In an outrunner motor for a spraying aircraft, a ring behind the magnets must close their magnetic circuit and carry them from the bell above. With z = 0 at the magnets' lower edge, the 42 magnets form a ring 85.16 mm across outside and 20 mm high, each about 5.1 mm wide with some 0.8 T at its face; the bell, 88 mm across, offers a spigot of 85.14 mm from z = 20.5 to its shoulder at z = 22, and a fixed flange lies below at z = −3. The ring transmits 7.2 N m at up to 4,100 rpm, in damp and dusty air, and 4,000 are needed a year.

The ring has to be magnetic, so an aluminium bell can't do this job itself. Plain S235 steel is enough. Half of each magnet's flux turns each way through the wall: 0.8 T × 2.55 mm/1.4 mm = 1.5 T, still short of saturation. So the wall is 1.4 mm, which also brings the outside to the bell's 88 mm.

The bore is 85.2 mm, leaving a thin glue gap round magnets and spigot. The ring is 24 mm high, 2 mm beyond the magnets at each end: the upper part reaches over the spigot to the shoulder, and the lower end stays 1 mm above the fixed flange. On the spigot's 1.5 mm land, 7.2 N m puts only about 0.4 MPa of shear into the glue.

I turn it from steel tube in one chucking, so bore, outside and faces run true together. Tumbling breaks the edges, and paint keeps off rust outside. The bore is masked and stays bare: the glue gap is only 0.02 mm a side at the magnets and 0.03 mm at the spigot, which a coat of paint would fill, and the glue must grip steel. Glue spread down to the lower edge keeps rust off the bore.

CAD program (build123d, mm):

```python
"""Flux ring. Here z = 0 is the ring's lower end, which is z = -2 in the brief; of RING_Z only the difference counts."""

import math
from build123d import *

BELL_D = 88
RING_BORE = 85.2
RING_Z = (11.5, 35.5)
ADD = Mode.ADD
CUT = Mode.SUBTRACT
ON = (Align.CENTER, Align.CENTER, Align.MIN)
Z = Vector(0, 0, 1)
TAP_DRILL = {2.5: 2.05, 3: 2.5, 4: 3.3, 5: 4.2, 6: 5}
TAP_ROOM, DRILL_POINT = 2, 118


def tan(degrees):
    return math.tan(math.radians(degrees))


def outline(points, plane=Plane.XY, r=0, inset=0):
    with BuildSketch(plane) as sketch:
        Polygon(*points, align=None)
        if r:
            fillet(sketch.vertices(), r)
        if inset:
            offset(amount=-inset)
    return sketch.sketch


def turned(points, at=(0, 0, 0), axis=Z, mode=ADD):
    """Revolves a profile of (radius, height) about an axis."""
    frame = Plane(at, z_dir=axis)
    revolve(outline(points, Plane(at, frame.x_dir, -frame.y_dir)), Axis(at, axis), mode=mode)


def rod(at, way, length, d, d_end=None, mode=ADD):
    with Locations(Plane(at, z_dir=way)):
        if d_end:
            Cone(d / 2, d_end / 2, length, align=ON, mode=mode)
        else:
            Cylinder(d / 2, length, align=ON, mode=mode)


def drill(holes):
    for h in holes:
        rod(h["at"], h["along"], h["depth"], h["d"], mode=CUT)
        if h.get("blind"):
            r, depth = (TAP_DRILL[h["d"]] / 2, h["depth"] + TAP_ROOM) if h.get("tap") else (h["d"] / 2, h["depth"])
            turned([(0, 0), (r, 0), (r, depth), (0, depth + r / tan(DRILL_POINT / 2))], h["at"], h["along"], CUT)
        if "countersink" in h:
            rod(h["at"], h["along"], (h["countersink"] - h["d"]) / 2, h["countersink"], h["d"], CUT)


d = BELL_D
wall = (BELL_D - RING_BORE) / 2
length = RING_Z[1] - RING_Z[0]
holes = ()

with BuildPart() as piece:
    with BuildSketch():
        Circle(d / 2)
        Circle(d / 2 - wall, mode=CUT)
    extrude(amount=length)
    drill(holes)

result = piece.part
```
